A belt moves the gripper's carriage along a robot arm. At each end of the arm's beam, this part carries the belt's pulley.

Datum: the pulley's axis, at the beam's front face. The beam is 100 mm deep and ends 60 mm from the axis.

- Beam end: M6 threads 64 mm above and below the axis, 8 and 92 mm behind the front face.
- Belt: 32 mm wide, centred 50 mm behind the front face; its outer sides run 39 mm above and below the axis.
- Pulley: 82 mm over its flanges, fitted on its shaft beforehand.
- Front bearing: 47 mm outside, 14 wide, kept by a cap with a 3 mm spigot and four M6 screws at the corners of a 60 mm square.
- Rear bearing: sits in a separate flange with an 88 mm spigot and four M6 screws on a 104 mm circle.
- The belt pulls towards the beam with about 2 kN.
- Cardboard dust; 80 a year.

Both bearings must line up, though one sits in a separate flange. I mill the housing from a block of 6061-T6, 120 x 176 x 100 mm, and bore the bearing's seat and the flange's seat in the same set-up.

The rear bore is 88 mm and 82 deep, so the 82 mm pulley goes in complete with its shaft. It leaves an 18 mm front wall, which holds the 3 mm spigot and the 14 mm bearing. A window of 86 x 62 mm towards the beam passes both runs of the belt, with nearly 4 mm outside each. The other sides stay closed against dust.

Four M6 screws run lengthwise into the beam. Straight through they would need to be about 140 mm long; counterbores 58 mm deep bring them down to 80, with 18 mm in the beam's thread. The height of 176 mm leaves metal round these holes. The two outer corners are rounded to 10 mm.

The part in build123d (millimetres):

```python
"""Reach housing. The pulley turns about z, and the front face is z = 0; y is up, and the face at +x goes against the beam."""

import math
from build123d import *

PITCH = {4: 0.7, 5: 0.8, 6: 1, 8: 1.25, 10: 1.5, 12: 1.75, 16: 2}
CORE = {4: 3.3, 5: 4.2, 6: 5, 8: 6.8, 10: 8.5, 12: 10.2, 16: 14}
CLEAR = {4: 4.5, 5: 5.5, 6: 6.6, 8: 9, 10: 11, 12: 13.5, 16: 17.5}
COUNTERBORE = {4: 8, 5: 10, 6: 11, 8: 15, 10: 18}
LEAD_IN = 0.5
BEAM_T = 100
LAND = 16
HOUSING_L, HOUSING_H, HOUSING_R, HOUSING_WALL, HOUSING_BORE = 120, 176, 10, 18, 88
HOUSING_PORTS, HOUSING_SINK, WINDOW = 64, 58, (86, 62, 8.5)
BEARING_6204 = (20, 47, 14)
SQUARE_SCREWS = [(x, y) for x in (-30, 30) for y in (-30, 30)]
BELL_PCD = 104
UP = (0, 0, 1)
DOWN = (0, 0, -1)
WEST = (-1, 0, 0)
UNDER = (Align.CENTER, Align.CENTER, Align.MAX)
CUT = Mode.SUBTRACT
SIDES = (-1, 1)


def frame(origin, z_dir=UP, x_dir=None):
    return Plane(origin=origin, x_dir=x_dir, z_dir=z_dir).location


def at_z(z, points):
    return [(x, y, z) for x, y in points]


def polar(radius, angle):
    return radius * math.cos(math.radians(angle)), radius * math.sin(math.radians(angle))


def bolt_circle(pcd, start=0):
    return [polar(pcd / 2, start + 90 * k) for k in range(4)]


def holes(points, way, d, depth):
    """Round holes into the face that looks along way."""
    with Locations(*[frame(point, way) for point in points]):
        Cylinder(d / 2, depth, align=UNDER, mode=CUT)


def tapped(points, way, m, depth):
    """Blind threads, drilled three pitches deeper."""
    holes(points, way, m, depth)
    holes(points, way, CORE[m], depth + 3 * PITCH[m])


def counterbored(points, way, m, depth, sink):
    holes(points, way, CLEAR[m], depth)
    holes(points, way, COUNTERBORE[m], sink)


def lead_in(point, way, d):
    with Locations(frame(point, way)):
        Cone(d / 2, d / 2 + LEAD_IN, LEAD_IN, align=UNDER, mode=CUT)


BELL_SCREWS = bolt_circle(BELL_PCD)
HOUSING_SCREWS = [(s * HOUSING_PORTS, -w) for s in SIDES for w in (LAND / 2, BEAM_T - LAND / 2)]
cap_screws = SQUARE_SCREWS

end = HOUSING_L / 2
with BuildPart() as part:
    Box(HOUSING_L, HOUSING_H, BEAM_T, align=UNDER)
    fillet(part.edges().filter_by(Axis.Z).group_by(Axis.X)[0], HOUSING_R)
    holes([(0, 0, -BEAM_T)], DOWN, HOUSING_BORE, BEAM_T - HOUSING_WALL)
    holes([(0, 0, 0)], UP, BEARING_6204[1], HOUSING_WALL)
    lead_in((0, 0, -BEAM_T), DOWN, HOUSING_BORE)
    lead_in((0, 0, 0), UP, BEARING_6204[1])
    with BuildSketch(Plane.YZ):  # both runs of the belt pass here
        with Locations((0, -BEAM_T / 2)):
            RectangleRounded(*WINDOW)
    extrude(amount=end, mode=CUT)
    counterbored([(-end, v, w) for v, w in HOUSING_SCREWS], WEST, 6, HOUSING_L, HOUSING_SINK)
    tapped(at_z(-BEAM_T, BELL_SCREWS), DOWN, 6, 12)
    tapped(at_z(0, cap_screws), UP, 6, 10)

result = part.part
```
